A desktop robot arm turns on its foot. This part stands still on the foot, holds the turning half down through a ball bearing, and anchors the waist servo's horn. Heights are from the foot's top face.

- Foot: 1.9 mm thick, four 3.2 mm holes on a 14 mm circle, 6.4 mm hole in the centre.
- Bearing: 20 x 27 x 4 mm, from 3.3 to 7.3 mm high. Its inner ring is 22.2 mm across outside and is pushed upward with up to 155 N; the outer ring turns.
- Horn: 20 mm across, face at 9.3 mm, four M3 threads on a 14 mm circle. Its centre screw, with a 5.6 mm head, is driven from below.
- Servo torque: up to 1.08 N m.
- Dry room; 2,000 a year.

The bearing pushes up, so the hub needs a shoulder above the inner ring. Between ring and horn there are exactly 2 mm, and the head fills them. At 22 mm across it covers the ring, 22.2 mm outside, without touching the part that turns. Its root shears over π x 20 x 2 = 126 mm², so 155 N gives 1.2 MPa.

The body is 20 mm in diameter for a press fit, with a 0.4 mm chamfer at the foot end, where the bearing goes on. Total height is 9.3 mm.

Four 3.2 mm holes run right through. Long screws from under the foot then clamp foot, hub and horn together, and the hub needs no threads. The 6.4 mm centre hole passes the horn's screw head and its driver.

I turn it from 6061-T6 bar, so that seat and head are cut true to each other, and drill the holes in a jig. It stays bare, because a coating would change the fit.

The model, in CadQuery:

```python
"""Waist hub. Carries the horn, and holds the counter bearing's inner ring under its head"""

import cadquery as cq

T = 1.9
M3_CLEAR = 3.2
SERVO_H = 42.9
EAR_T = 2.5
EAR_HEIGHT = 26.8
SERVO_BOTTOM = -EAR_HEIGHT - EAR_T
SPLINE_TOP = SERVO_BOTTOM + SERVO_H
HORN_WEB = 2
HORN_PCD = 14
HORN_TOP = SPLINE_TOP + HORN_WEB  # every horn seats on the end of its spline
HORN_EYE = 6.4  # room for the centre screw's head
THRUST_H = 11
COUNTER_BORE = 20
FOOT_H = 23.5
TURRET_Z = FOOT_H + THRUST_H
STANDOFF_L = 12
WAIST_Z = TURRET_Z + STANDOFF_L + T
HUB_H, HUB_HEAD_D, HUB_HEAD_T, HUB_CHAMFER = WAIST_Z - HORN_TOP - FOOT_H, 22, 2, 0.4


def horn_pattern(hole=M3_CLEAR, eye=HORN_EYE):
    """Four holes on a circle of 14 and the centre hole, for a 25T disc horn."""
    return (
        cq.Sketch()
        .circle(eye / 2)
        .parray(HORN_PCD / 2, 0, 360, 4)
        .circle(hole / 2)
        .reset()
    )


hub = (
    cq.Workplane("XY")
    .circle(COUNTER_BORE / 2)
    .extrude(HUB_H)
    .faces("<Z")
    .edges()
    .chamfer(HUB_CHAMFER)
)
head = (
    cq.Workplane("XY")
    .workplane(offset=HUB_H - HUB_HEAD_T)
    .circle(HUB_HEAD_D / 2)
    .extrude(HUB_HEAD_T)
)
holes = cq.Workplane("XY").placeSketch(horn_pattern()).extrude(HUB_H)

result = hub.union(head).cut(holes)
```
